In a gauge lift, this part turns the screw's thrust into an upward push, while the carriage merely stands on it. Origin: screw axis, at the part's lower face; mm.

- Ball nut: body Ø28, pointing up; flange Ø48 against the lower face; six M5 on Ø38 at 45, 90, 135, 225, 270 and 315°.
- Guide rods: Ø16 at x ±40. They must stop the part from turning, against 1.7 N m.
- Carriage: stands on top with two Ø26 bush ends round the rods. Its underside is 10.4 higher than these ends.
- Two shoulder screws, Ø6 × 25, hang from that underside at (−30, 18) and (30, −18). Free travel before their heads pull: 4 to 5.
- Sensor flag: two M3 on the rear face at x 8 and 36, z 5.
- Room: x ±57.5, y −42 to 33.
- Load: up to 1,800 N, shared by both rod positions.
- 100 a year.

The shoulder screws fix the plate's thickness. Of their 25 mm, 10.4 is used above the plate; 10 mm of plate leaves 4.6 mm of free travel.

In the middle, though, the nut's bore and two screw holes leave only 14 mm of width. Taken as a beam with the full lever, 900 N × 40 mm is 36 N m. At 10 mm height that would be 154 MPa. A hub 50 mm wide raises the height there to 15 mm and the stress drops to 69 MPa, comfortable for 6061-T6. The M5 holes are threaded through all 15 mm. The hub rises 5 mm above the plate and stays under the carriage.

The rod holes are 18 mm, for polymer sleeves that slide on the rods; at 80 mm spacing they take 21 N each from the nut's torque. Keeper holes of 7 mm leave the 6 mm shanks free.

It is milled, with the seats of nut and sleeves and the flange's face in one set-up, so that the nut does not strain the screw.

CAD program (CadQuery, mm):

```python
"""Nut yoke. Carries the ball nut, and the rods keep it from turning. The carriage stands on it, captive on two keepers, and comes down with no more than its own weight."""

from math import cos, radians, sin
import cadquery as cq

PITCH = {3: 0.5, 4: 0.7, 5: 0.8, 6: 1, 8: 1.25}
TAP_DRILL = {3: 2.5, 4: 3.3, 5: 4.2, 6: 5, 8: 6.8}
ROD_SPAN = 80
RODS = [(-ROD_SPAN / 2, 0), (ROD_SPAN / 2, 0)]
BUSH_L = 68
YOKE = (104, 52, 10)
YOKE_BUSH_D = 18
YOKE_HUB_W, YOKE_HUB_H = 50, 15
YOKE_Z = -BUSH_L / 2 - YOKE[2]
KEEPERS = [(-30, 18), (30, -18)]
KEEPER_HOLE_D = 7
NUT_D = 28
NUT_PCD = 38
NUT_HOLES = [(NUT_PCD / 2 * cos(radians(a)), NUT_PCD / 2 * sin(radians(a))) for a in (45, 90, 135, 225, 270, 315)]
FLAG_SCREWS = [(x, YOKE_Z + YOKE[2] / 2) for x in (8, 36)]


def tap_blind(face, places, size, depth):
    """A thread, with its core hole two pitches deeper."""
    core = face.pushPoints(places).circle(TAP_DRILL[size] / 2).extrude(depth + 2 * PITCH[size])
    thread = face.pushPoints(places).circle(size / 2).extrude(depth)
    return core.union(thread)


width, depth, height = YOKE
yoke = (
    cq.Workplane("XY")
    .rect(width, depth)
    .extrude(height)
    .edges("|Z")
    .fillet(10)
    .union(cq.Workplane("XY").box(YOKE_HUB_W, depth, YOKE_HUB_H, centered=(True, True, False)))
)
yoke = (
    yoke.faces(">Z")
    .workplane(origin=(0, 0, 0))
    .hole(NUT_D)  # housing for a ball nut 16
    .pushPoints(NUT_HOLES)
    .hole(5)
    .pushPoints(RODS)
    .hole(YOKE_BUSH_D)
    .pushPoints(KEEPERS)
    .hole(KEEPER_HOLE_D)
)
rear = cq.Workplane("XZ", origin=(0, depth / 2, 0))
yoke = yoke.cut(tap_blind(rear, [(x, z - YOKE_Z) for x, z in FLAG_SCREWS], 3, 7.5))

result = yoke
```
